A lifting cart stands on two legs that reach forward under its platform, each to a swivel castor. Design one leg; 400 are needed a year.

Datum: middle of the leg's top face at its rear end.
- The rear end meets a flat steel plate, 50 mm wide and 36 mm high, flush at the top.
- The castor's axis is 466 mm ahead. It has an M10 stem, and its 38 mm head lies 14 mm below the datum. A round steel spacer of the same diameter fills the height up to the leg.
- The castor's fork turns with its top 19 mm below the datum. Its wheel meets the floor 24 mm off the castor's axis, on whichever side it has swung to.
- The platform comes down to 44 mm above the datum.
- Upward load at the castor: 900 N, with the lift stalled at a corner of the platform.
- Indoors, with knocks and bare hands on the edges. Pieces over 300 mm don't fit our deburring tumbler.

The leg is a cantilever, so its depth should follow the moment. I fold a channel, open downward, from 3 mm S355MC: one laser blank and two bends. It is 50 mm wide and 36 mm deep at the root, to match the plate, and tapers to 16 mm at the castor. There the edges stay about 3 mm above the turning fork.

With 900 N the root sees 900 x 466 = 419 N m on a section modulus of about 1,880 mm³, or roughly 223 MPa, just under the yield of S235 as long as the load is in line with the stem. The taper keeps it near that over much of the length. The free edges are in tension, so they don't buckle.

But the wheel stands 24 mm off the stem. Swung forward, it makes 900 x 490 = 441 N m and 235 MPa, which is the yield of S235. Swung sideways, it also twists the leg with 900 x 24 = 21.6 N m. An open channel that is held at its root takes this by bending its sides, which adds about 115 MPa at one free edge and brings it to some 340 MPa. S235 would yield there, by some 105 MPa. So the sheet is S355MC: it yields at 355 MPa, which leaves about 15 MPa, and folds to the same radius.

The top runs on into a round nose of 19 mm radius, concentric with the spacer, with an 11 mm hole for the stem. Between the bends there is just room for the 38 mm spacer. At 485 mm the leg is too long for the tumbler, so its edges are chamfered on the mill.

The model, in build123d:

```python
"""Front leg. A folded channel that tapers to its round nose. Origin: the middle of the top face at the rear end."""

from build123d import *

SHEET = 3  # S355MC: S235 would yield at the root with the wheel swung sideways
PLATE = 5
CLEAR = {3: 3.4, 4: 4.5, 5: 5.5, 6: 6.6, 8: 9, 10: 11}  # clearance holes, ISO 273
LEG_W = 50
KNEE_Y = -4
FRONT_Y = -475
FRONT_LEG_L = KNEE_Y - PLATE - FRONT_Y
ROOT_DEPTH, TIP_DEPTH = 36, 16
SEAT_D = LEG_W - 4 * SHEET


def outline(*corners):
    """A flat face through corners (u, v) or (u, v, radius)."""
    with BuildSketch() as sketch:
        Polygon(*[corner[:2] for corner in corners], align=None)
        for u, v, *radius in corners:
            if radius:
                fillet(sketch.vertices().sort_by_distance((u, v, 0))[0], radius[0])
    return sketch.sketch


def bent_strip(path, t, radius):
    """The edge view of sheet t thick that lies to the left of a path, with that inside radius at its bends."""
    points = [Vector(*p) for p in path]
    ways = [(b - a).normalized() for a, b in zip(points, points[1:])]
    near, far = [], []
    for point, before, after in zip(points, [ways[0], *ways], [*ways, ways[-1]]):
        turn = before.cross(after).Z
        shifted = point + Vector(-before.Y - after.Y, before.X + after.X) * t / (1 + before.dot(after))
        radii = ((), ()) if abs(turn) < 1e-9 else ((radius + t,), (radius,)) if turn > 0 else ((radius,), (radius + t,))
        near.append((point.X, point.Y, *radii[0]))
        far.append((shifted.X, shifted.Y, *radii[1]))
    return outline(*near, *reversed(far))


DOWN = (Align.CENTER, Align.CENTER, Align.MAX)

with BuildPart() as leg:
    with BuildSketch(Plane.XZ):
        add(bent_strip([(LEG_W / 2, -ROOT_DEPTH), (LEG_W / 2, 0), (-LEG_W / 2, 0), (-LEG_W / 2, -ROOT_DEPTH)], SHEET, SHEET))
    extrude(amount=FRONT_LEG_L)
    with BuildSketch(Plane.YZ):
        add(outline((0, -ROOT_DEPTH), (-FRONT_LEG_L, -TIP_DEPTH), (-FRONT_LEG_L, -ROOT_DEPTH)))
    extrude(amount=LEG_W, both=True, mode=Mode.SUBTRACT)
    with Locations((0, -FRONT_LEG_L, 0)):
        Cylinder(SEAT_D / 2, SHEET, align=DOWN)
        Hole(CLEAR[10] / 2)

result = leg.part
```
